- Joins two piston pumps back to back: one shared suction, two separate deliveries. 1,200 a year.
- Datum: shaft axis at mid-length; x right seen from the drive end, y rearward, z up.
- Casings: faces y ±64, centring bores 146 mm, M20 bolts x ±67, z ±80, 8 mm pins z −91.
- Valve plates: seats y ±55, kidneys R41, ±63° about horizontal, 8 mm pins z −56.
- Needle rings 50 mm, from y ±36 outward, 3 mm proud of the seats; a 45 mm coupling between.
- Right: SAE 2 1/2 suction, 436 L/min. Left: SAE 3/4, 6000 psi deliveries, y ±31, 343 bar; G1/4 gauge ports, y ±26, z 58.
- M20 full-flow screws, z 114: 43 kN each, locknuts reached from above.
- Control oil at the joints: delivery x ±44, pilot x −31 rear, +31 front, all z 82; cradles x −50, z −88. The higher of delivery and pilot pressure feeds x ±44.
- Pilot oil enters right, y −13, z 71, from a block on three M6 screws: y −48, z 65; y 6, z 65 and 83.
- Two M10 eye bolts on top, x ±64, y 4, lift the whole pump, 140 kg.

One suction port has to feed both pumps, while two deliveries at 343 bar stay apart. I sand cast the block in ductile iron, because the suction chamber, 64 mm wide and 91 mm high, lies behind a 60 mm port and needs a core.

Each kidney passage stops 20 mm from the middle. Its floor has a 4 mm radius, since a sharp corner under pulsing pressure would start a crack. A cored chamber 17 mm wide between the delivery passages leaves walls of 11.5 mm.

The 46 mm middle bore leaves a shoulder behind each 50 mm needle seat. The casings centre on 5 mm high spigots.

Each full-flow screw has 28 mm of thread to carry its 43 kN. The top is open between the two end walls, so a spanner reaches the locknuts.

Control oil runs in straight drillings, with threads for plugs where they open outside. Seats for 6 mm check balls are drilled into the supply lines.

The model, in build123d:

```python
"""Valve block."""

from math import cos, radians, sin, sqrt, tan
from typing import NamedTuple
from build123d import *

X, Y, Z = Vector(1, 0, 0), Vector(0, 1, 0), Vector(0, 0, 1)
UP = (Align.CENTER, Align.CENTER, Align.MIN)
AXIS_Z = 101
DRAFT = 1.2
PLAY = 0.04
LIGHT_PRESS = 0.012
LEAD_SLOPE = tan(radians(30))
M6 = (6, 1)
M10 = (10, 1.5)
M12 = (12, 1.75)
M20 = (20, 2.5)
M8_FINE = (8, 1)
G14 = (13.157, 1.337)
OIL_D = 5
OVERRUN = 4
PLATE_Y = 55
BLOCK_R = 67
KIDNEY_R = 41
KIDNEY_W = 12
KIDNEY_ARC = 63
PLATE_PIN_R = 56
NEEDLE_OD = 50
NEEDLE_Y = 36
NEEDLE_SHOULDER = 46
CRADLE_LINE_X = 50
CRADLE_LINE_Z = -88
SERVO_Z = 114
JOINT_Y = 64
HALF_W = 88
DECK_Z = 150
DECK_X = (-56, 74)
TIE_X = 67
TIE_Z = 80
TIE_BOSS = 19
TIES = [(i * TIE_X, k * TIE_Z) for i in (1, -1) for k in (1, -1)]
INNER_MOUTH = 146
DOWEL_Z = 91
WALL_Y = 40
SADDLE_Z = 94
NUT_PAD_Y = 36
EYE_X = 64
DELIVERY_Y, DELIVERY_D, DELIVERY_BOLTS = 31, 19, (23.8, 50.8)  # SAE 3/4, 6000 psi
SUCTION_D, SUCTION_BOLTS, PASSAGE_W, PASSAGE_Y = 60, (88.9, 50.8), 13, 20  # SAE 2 1/2
PASSAGE_FILLET = 4  # round the floor of the kidney passages
DRAIN_CHAMBER, SUCTION_CHAMBER, CHAMBER_Z = (-74, 22, 17), (36, 74, 64), (-42, 49)  # cored: from, to, width
LINE_Z, SUPPLY_X, PILOT_X, CROSS_Z, SEAT_Z = 82, 44, -31, 58, 79.5  # control oil lines
ASSIST_Y, ASSIST_Z, GAUGE_Y, RIB_Z, RIB_R = -13, 71, 26, 91, 7
CHECKS = [(SUPPLY_X, ASSIST_Y), (-SUPPLY_X, ASSIST_Y), (SUPPLY_X, -GAUGE_Y), (-SUPPLY_X, GAUGE_Y)]
ASSIST_AT = (HALF_W, -22, 75)
ASSIST_SCREWS = [(-26, -10), (28, -10), (28, 8)]


class Bore(NamedTuple):
    """A round hole from its mouth. kind: drill, flat (square floor), fit (H7), tap, lead (a cone), oil (gun-drilled) or deep (gun-drilled, H7)."""
    at: Vector
    along: Vector
    d: float
    depth: float
    kind: str = "drill"
    pitch: float = 0


def hole(at, along, d, depth, kind="drill"):
    return [Bore(Vector(at), along, d, depth, kind)]


def tapped(at, along, thread, depth, drilled=None):
    d, pitch = thread
    return hole(at, along, round(d - pitch, 1) if d < 14 else int(2 * (d - pitch)) / 2, drilled or depth + 3 * pitch) + [Bore(Vector(at), along, d, depth, "tap", pitch)]


def dowelled(at, along, d, depth):
    return hole(at, along, d - LIGHT_PRESS, depth, "fit")


def plugged(at, along, depth, d=OIL_D, overrun=OVERRUN):
    """An oil drilling that a taper plug shuts."""
    return tapped(at, along, M8_FINE, 9, 11) + hole(at, along, d, depth + overrun, "oil")


def port(at, along, depth, thread_depth=15):
    """A G1/4 port with its spot face, and the drilling behind it."""
    return hole(at, along, 21, 0, "flat") + tapped(at, along, G14, thread_depth, thread_depth + 2.5) + hole(at, along, OIL_D, depth + OVERRUN, "oil")


def every(groups):
    return [item for group in groups for item in group]


def polar(r, angle):
    return r * cos(radians(angle)), r * sin(radians(angle))


def corners(w, h):
    return [(i * w / 2, k * h / 2) for i in (1, -1) for k in (1, -1)]


def leg(hypotenuse, side):
    return sqrt(hypotenuse**2 - side**2)


def axial(y, x=0, z=0, way=1):
    """The place of a round piece at station y: its z along the shaft, its y up."""
    return Plane((x, y, z), x_dir=-way * X, z_dir=way * Y).location


def drill(bores):
    add([Solid.make_cone(b.d / 2 + b.depth * LEAD_SLOPE, b.d / 2 - LEAD_SLOPE, b.depth + 1, Plane(b.at, z_dir=b.along)) if b.kind == "lead"
         else Solid.make_cylinder(b.d / 2, b.depth + 3, Plane(b.at - 3 * b.along, z_dir=b.along)) for b in bores], mode=Mode.SUBTRACT)


def outline(points):
    """A face through points; a third number is the radius of the arc to that point, clockwise if positive."""
    with BuildSketch(mode=Mode.PRIVATE) as sketch:
        with BuildLine():
            for a, b in zip(points, [*points[1:], points[0]]):
                RadiusArc(a[:2], b[:2], b[2]) if len(b) == 3 else Line(a[:2], b)
        make_face()
    face = sketch.face()
    return face if face.normal_at().Z > 0 else -face


def kidney(start, end, width=KIDNEY_W):
    r = width / 2
    ends = [Wire([Edge.make_three_point_arc(*[polar(KIDNEY_R + s * r, c) for c in (a, (a + b) / 2, b)]),
                  Edge.make_tangent_arc(polar(KIDNEY_R + s * r, b), polar(s, b + 90), polar(KIDNEY_R - s * r, b))])
            for s, a, b in ((1, start, end), (-1, end, start))]
    return Face(Wire(every(end.edges() for end in ends)))


NEEDLE_SEATS = every(hole((0, s * PLATE_Y, 0), -s * Y, NEEDLE_OD - LIGHT_PRESS, PLATE_Y - NEEDLE_Y, "fit") for s in (1, -1))
VALVE_BLOCK_HOLES = every([
    hole((0, PLATE_Y, 0), -Y, NEEDLE_SHOULDER, 2 * PLATE_Y, "flat"),
    *[tapped((x, s * JOINT_Y, z), -s * Y, M20, 32, 37) for x, z in TIES for s in (1, -1)],
    *[tapped((0, s * JOINT_Y, SERVO_Z), -s * Y, M20, JOINT_Y - NUT_PAD_Y + 9) for s in (1, -1)],
    *[dowelled((0, s * PLATE_Y, -PLATE_PIN_R), -s * Y, 8, 12) + dowelled((0, s * JOINT_Y, -DOWEL_Z), -s * Y, 8, 10) for s in (1, -1)],
    *[hole((-HALF_W, s * DELIVERY_Y, 0), X, DELIVERY_D, HALF_W - KIDNEY_R) for s in (1, -1)],
    *[tapped((-HALF_W, s * DELIVERY_Y + y, z), X, M10, 18) for y, z in corners(*DELIVERY_BOLTS) for s in (1, -1)],
    hole((HALF_W, 0, 0), -X, SUCTION_D, HALF_W - SUCTION_CHAMBER[1] + 1, "flat"),
    *[tapped((HALF_W, y, z), -X, M12, 19) for y, z in corners(*SUCTION_BOLTS)],
    # delivery oil to the cradles
    *[plugged((-CRADLE_LINE_X, s * DELIVERY_Y, 1 - AXIS_Z), Z, AXIS_Z - DELIVERY_D / 2) for s in (1, -1)],
    *[hole((-CRADLE_LINE_X, s * JOINT_Y, CRADLE_LINE_Z), -s * Y, OIL_D, JOINT_Y - DELIVERY_Y + 2, "oil") for s in (1, -1)],
    # each supply line feeds its own regulator, and the power piston of the other one
    *[hole((s * SUPPLY_X, JOINT_Y, LINE_Z), -Y, OIL_D, 2 * JOINT_Y + OVERRUN, "oil") for s in (1, -1)],
    # four ball checks let delivery oil or pilot oil, whichever is higher, into the supply lines
    *[hole((x, y, SADDLE_Z), -Z, 7, SADDLE_Z - SEAT_Z, "flat") + tapped((x, y, SADDLE_Z), -Z, M8_FINE, 9)[1:] for x, y in CHECKS],
    *[hole((x, y, SADDLE_Z), -Z, 4, SADDLE_Z - z, "oil") for (x, y), z in zip(CHECKS, (ASSIST_Z, ASSIST_Z, CROSS_Z, 0))],
    plugged((PILOT_X, -GAUGE_Y, SADDLE_Z), -Z, SADDLE_Z - leg(KIDNEY_R, PILOT_X)),
    *[port((-HALF_W, s * GAUGE_Y, CROSS_Z), X, HALF_W - s * SUPPLY_X)[1:] for s in (1, -1)],
    # pilot oil from the assist block to both solenoid valves
    hole((HALF_W, ASSIST_Y, ASSIST_Z), -X, OIL_D, HALF_W + SUPPLY_X + OVERRUN, "oil"),
    *[plugged((s * PILOT_X, ASSIST_Y, SADDLE_Z), -Z, SADDLE_Z - ASSIST_Z) for s in (1, -1)],
    *[hole((s * PILOT_X, s * JOINT_Y, LINE_Z), -s * Y, OIL_D, JOINT_Y - s * ASSIST_Y + OVERRUN, "oil") for s in (1, -1)],
    *[tapped(Vector(ASSIST_AT) + (0, y, z), -X, M6, 12) for y, z in ASSIST_SCREWS],
    *[hole((s * x, ASSIST_Y, SADDLE_Z + 2), -Z, 14, 2, "flat") for x in (SUPPLY_X, PILOT_X) for s in (1, -1)],
    *[hole((s * EYE_X, 4, SADDLE_Z - 1), -Z, 26, 0, "flat") + tapped((s * EYE_X, 4, SADDLE_Z - 1), -Z, M10, 20) for s in (1, -1)],
])
PASSAGES = [kidney(a - KIDNEY_ARC, a + KIDNEY_ARC, PASSAGE_W) for a in (0, 180)]
RING_H, RECESS_R = 5, BLOCK_R + 2  # the spigot that centres each casing


def tower(stock):
    """The corners of the servo tower, from right to left."""
    return [(DECK_X[1], DECK_Z + stock), (0, DECK_Z + 1.6 * stock), (DECK_X[0], DECK_Z + stock)]


def valve_block_casting(stock=0):
    side, shoulder = HALF_W, TIE_Z + TIE_BOSS
    with BuildPart() as casting:
        with BuildSketch(Plane.XZ) as section:
            add(outline([(0, -AXIS_Z), (side, -shoulder), (side, shoulder - 1), (DECK_X[1], shoulder), *tower(stock),
                         (DECK_X[0], shoulder), (-side, shoulder - 1), (-side, -shoulder)]))
            fillet(section.vertices().group_by(Axis.Y)[1], TIE_BOSS)
            fillet(section.vertices().filter_by_position(Axis.Y, shoulder - 1.1, shoulder - 0.9), 10)
            fillet(section.vertices().filter_by_position(Axis.Y, shoulder - 0.01, shoulder + 0.01), 4)
        mirror(mirror(extrude(amount=-JOINT_Y - RING_H - 3 * stock), Plane.YZ, mode=Mode.PRIVATE), Plane.XZ)
        with BuildSketch(Plane.YZ.offset(-side)):  # the saddle between the two walls, and the arch below
            with Locations((0, SADDLE_Z - 1)):
                RectangleRounded(2 * WALL_Y + 4, 100, 6, align=(Align.CENTER, Align.MIN))
            with Locations((0, -52)):
                RectangleRounded(WALL_Y, 100, 12, align=(Align.CENTER, Align.MAX))
        mirror(extrude(amount=side, taper=DRAFT, mode=Mode.SUBTRACT), Plane.YZ, mode=Mode.SUBTRACT)
        with Locations(*[axial(s * (NUT_PAD_Y - stock), 0, SERVO_Z, s) for s in (1, -1)]):  # seats of the locknuts
            Cylinder(18, 10, align=UP)
        for way, length in ((X, HALF_W - 2), (-X, SUPPLY_X)):  # the rib over the pilot line
            with Locations(Plane((0, ASSIST_Y, RIB_Z), z_dir=way)):
                Cone(RIB_R, RIB_R - length * tan(radians(DRAFT)), length, align=UP)
    return casting.part


def chamber(start, end, width):
    with BuildPart() as core:
        with Locations((start, 0, CHAMBER_Z[0])):
            Box(end - start, width, CHAMBER_Z[1] - CHAMBER_Z[0], align=(Align.MIN, Align.CENTER, Align.MIN))
        fillet(core.edges(), 5)
    return core.part


def passage(face):
    with BuildPart() as room:
        extrude(face, amount=PLATE_Y, dir=Z)
        fillet(room.edges().group_by(Axis.Z)[0], PASSAGE_FILLET)
    return room.part


with BuildPart() as block:
    add(valve_block_casting())
    add([chamber(*DRAIN_CHAMBER), chamber(*SUCTION_CHAMBER)], mode=Mode.SUBTRACT)
    for s in (1, -1):
        with BuildSketch(axial(s * JOINT_Y, way=s)):
            Circle(2 * DECK_Z)
            Circle((INNER_MOUTH - PLAY) / 2, mode=Mode.SUBTRACT)
        extrude(amount=RING_H, mode=Mode.SUBTRACT)
        with Locations(axial(s * PLATE_Y, way=s)):
            Cylinder(RECESS_R, 20, align=UP, mode=Mode.SUBTRACT)
        add([axial(s * PASSAGE_Y, way=s) * passage(face) for face in PASSAGES], mode=Mode.SUBTRACT)
    drill(NEEDLE_SEATS + VALVE_BLOCK_HOLES)

result = block.part
```
